The abdomen of an ant-shaped robot carries its main switch and its stop switch.

Datum: the neck, midway between the body plates; x rearward, y to the robot's right, z up.

- Plate faces at z = ±24.5, with M3 screws through both at x = -9, y = ±10. The plates' rear edge runs from x = -1 in the middle to x = 6 at y = ±53.5. A guide 28.6 mm wide under the upper plate stops at x = -14.8. Fitted from behind.
- Rear hip servos turn about vertical axes at x = -15, y = ±53.5. Their cases, 20 mm wide, reach 30.3 mm inward from the axis, and the brackets round them, 25.5 mm wide, 39 mm. The brackets' inner ends, screw heads included, lie between z = -9 and 13. They swing 35 degrees either way, about a line 23 degrees off square, with the legs' outer ends to the rear.
- Two snap-in rocker switches: cut-out 19.2 x 13, rim 21 x 15, panel 2 mm, 20 mm deep with tabs. A hand must reach them from behind and above.
- Load: 50 N down at x = 42.
- At most 145 mm rearward of the neck.
- 20 a year, indoors.

The 50 N acts 51 mm behind the screws, so the two tongues, 49 mm apart, see 50 x 51 / 49 = 52 N of push and pull. I make each 28 mm wide and over 6 mm thick, with two M3 inserts.

The body is a hollow shell with 1.5 mm walls in PA12, printed in powder, which empties through a 30 x 26 mm mouth at the neck. It tapers to an upturned, blunted tip at x = 128.5.

A curved 1.5 mm wall won't hold a snap-in switch, so each gets a flat 2 mm panel sunk into the right flank. The panels face upward by 11 and 28 degrees and rearward by 7 and 22 degrees, towards the hand.

At the end of their swing the hip servos' corners come in at the neck. I cut the neck to the servo's outline there, enlarged by 3 mm. For their brackets the back is also scooped out to x = 13.

The part in CadQuery (millimetres):

```python
"""Abdomen."""

from math import copysign, cos, hypot, pi, sin
import cadquery as cq

SERVO_L, SERVO_W = 40.4, 20
SERVO_NOSE = 10.1  # from the output to the near end of the case
SERVO_MID = SERVO_NOSE - SERVO_L / 2
GAP = 49  # between the body plates
HIP_X = 85
HIP_Y = 53.5
HIPS = [(x, y) for y in (-HIP_Y, HIP_Y) for x in (-HIP_X, 0, HIP_X)]
SHELL_SCREW_X = 91
SHELL_SCREW_Y = 10
NECK_X = 100
SHELL_WALL = 1.5
FULLNESS = 2.2
ABDOMEN = [
    (-6, 26, -21, 20.5, 5), (5, 36, -24.5, 25.5, 3), (16, 39.5, -26.5, 25, 0.5), (28, 39, -26.5, 23.5, -0.5),
    (42, 37, -25, 21, -1), (60, 30.5, -20.5, 15.5, -2), (80, 22.5, -13, 11, -1), (100, 14, -4.5, 10, 3),
    (112, 8.5, 2, 10.5, 6.5), (122, 4, 7.7, 12, 10), (128.5, 1.6, 11, 13.5, 12.5),  # the point is blunted
]
ABDOMEN_ROOM = 8
TONGUE_W, TONGUE_T, TONGUE_L, TONGUE_RAMP = 28, 6.5, 14.5, 3
TONGUE_PLAY, TONGUE_CHAMFER = 0.3, 1  # the upper tongue bears on the top plate; the play is under the lower one
TONGUE_FACES = (GAP / 2, TONGUE_PLAY - GAP / 2)
TONGUE_HOLES = [(SHELL_SCREW_X - NECK_X, side * SHELL_SCREW_Y) for side in (1, -1)]
SCOOP, SCOOP_R, BACK_WALL = 13, 11, 3  # the back is scooped out to clear the hip servos' brackets
SWING_ROOM = 3  # the abdomen's neck stands this far off the rear hip servos at the end of their swing
MOUTH_W, MOUTH_H, MOUTH_Z = 30, 26, 2
SWITCH_RIM = (21, 15)
SWITCH_CUT = (19.2, 13)
SWITCH_DEPTH = 12.5
PANEL = 2
SWITCH_SEATS = [
    cq.Location((x, y, z)) * cq.Location((0, 0, 0), (0, 0, 1), -aft) * cq.Location((0, 0, 0), (1, 0, 0), up - 90)
    for x, y, z, aft, up in ((31, 35.8, 2, 7, 11), (57, 26.6, 2, 22, 28))
]
HIP_SWING = 35
LEGS = [("front left", -113, -120.5, 32), ("middle left", -90, -83.5, 33), ("rear left", -67, -57, 33.5),
        ("front right", 113, 136, 30.5), ("middle right", 90, 88, 29), ("rear right", 67, 44.5, 31)]


def ring(points):
    """A smooth closed curve."""
    edge = cq.Edge.makeSpline([cq.Vector(*p) for p in points], periodic=True, parameters=list(range(len(points) + 1)))
    return cq.Wire.assembleEdges([edge])


def oval(x, half, bottom, top, widest):
    turns = [2 * pi * k / 16 for k in range(16)]
    full = lambda v: copysign(abs(v) ** (2 / FULLNESS), v)
    return ring([(x, half * full(sin(t)), widest - full(cos(t)) * (widest - bottom if cos(t) > 0 else top - widest)) for t in turns])


def inside(rows):
    """The rows of the room within a shell: each size less the wall, measured square to the skin."""
    inner = []
    for before, row, after in zip(rows, rows[1:], rows[2:]):
        wall = [SHELL_WALL * hypot(1, (after[k] - before[k]) / (after[0] - before[0])) for k in (1, 2, 3)]
        inner.append((row[0], row[1] - wall[0], row[2] + wall[1], row[3] - wall[2], row[4]))
    return inner


def loft(rows):
    return cq.Workplane(obj=cq.Solid.makeLoft([oval(*row) for row in rows]))


def scoop(length, height, radius):
    """The rounded block that hollows the back."""
    return cq.Workplane("XY").box(length, 120, height).edges("|Y").fillet(radius).translate((SCOOP - 25, 0, 0))


def shell(rows, room_rows, fittings):
    """A hollow body with two tongues that go between the body plates; the fittings stay standing in its room."""
    upper, lower = TONGUE_FACES
    room = (
        loft(inside(rows[:room_rows + 2]))
        .cut(scoop(50 + 2 * BACK_WALL, GAP - 2 * (TONGUE_T - BACK_WALL), SCOOP_R + BACK_WALL))
        .cut(fittings)
    )
    root = GAP / 2 - TONGUE_T - 1
    tongues = (
        cq.Workplane("XZ")
        .polyline([(-TONGUE_L, upper), (-TONGUE_L, lower), (-TONGUE_RAMP, lower), (0, -root), (0, root), (-TONGUE_RAMP, upper)])
        .close()
        .extrude(TONGUE_W / 2, both=True)
        .edges("|Y").edges("<X").chamfer(TONGUE_CHAMFER)
    )
    mouth = (
        cq.Workplane("XY")
        .box(SCOOP + BACK_WALL + 1, MOUTH_W, MOUTH_H, centered=(False, True, True))
        .translate((0, 0, MOUTH_Z))
    )
    body = (
        loft(rows)
        .union(tongues)
        .cut(scoop(50, GAP - 2 * TONGUE_T, SCOOP_R))
        .cut(room)
        .cut(mouth)
    )
    for z, depth in ((upper, -TONGUE_T), (lower, TONGUE_T)):  # heat-set inserts M3
        body = body.cut(cq.Workplane("XY", origin=(0, 0, z)).pushPoints(TONGUE_HOLES).circle(2).extrude(depth))
    return body


def seated(length, width, base):
    """A block on each switch seat, from the given height up."""
    places = [seat * cq.Location((0, 0, base)) for seat in SWITCH_SEATS]
    return cq.Workplane("XY").pushPoints(places).box(length, width, SWITCH_DEPTH, centered=(True, True, False))


length, width = SWITCH_RIM
panels = seated(length + 5, width + 5, -PANEL)  # a flat panel for each switch
abdomen = (
    shell(ABDOMEN, ABDOMEN_ROOM, panels)
    .cut(seated(length + 1, width + 1, 0))
    .cut(seated(*SWITCH_CUT, -SWITCH_DEPTH))
)

# room for the rear hip servos' corners, under the top plate
servo_room = (
    cq.Workplane("XY")
    .box(SERVO_L + 2 * SWING_ROOM, SERVO_W + 2 * SWING_ROOM, GAP)
    .edges("|Z").fillet(SWING_ROOM)
    .translate((SERVO_MID, 0, 0))
)
for (x, y), (_, centre, *_) in zip(HIPS, LEGS):
    if x > 0:
        swung = servo_room.rotate((0, 0, 0), (0, 0, 1), centre + copysign(HIP_SWING, y))
        abdomen = abdomen.cut(swung.translate((x - NECK_X, y, 0)))

result = abdomen
```
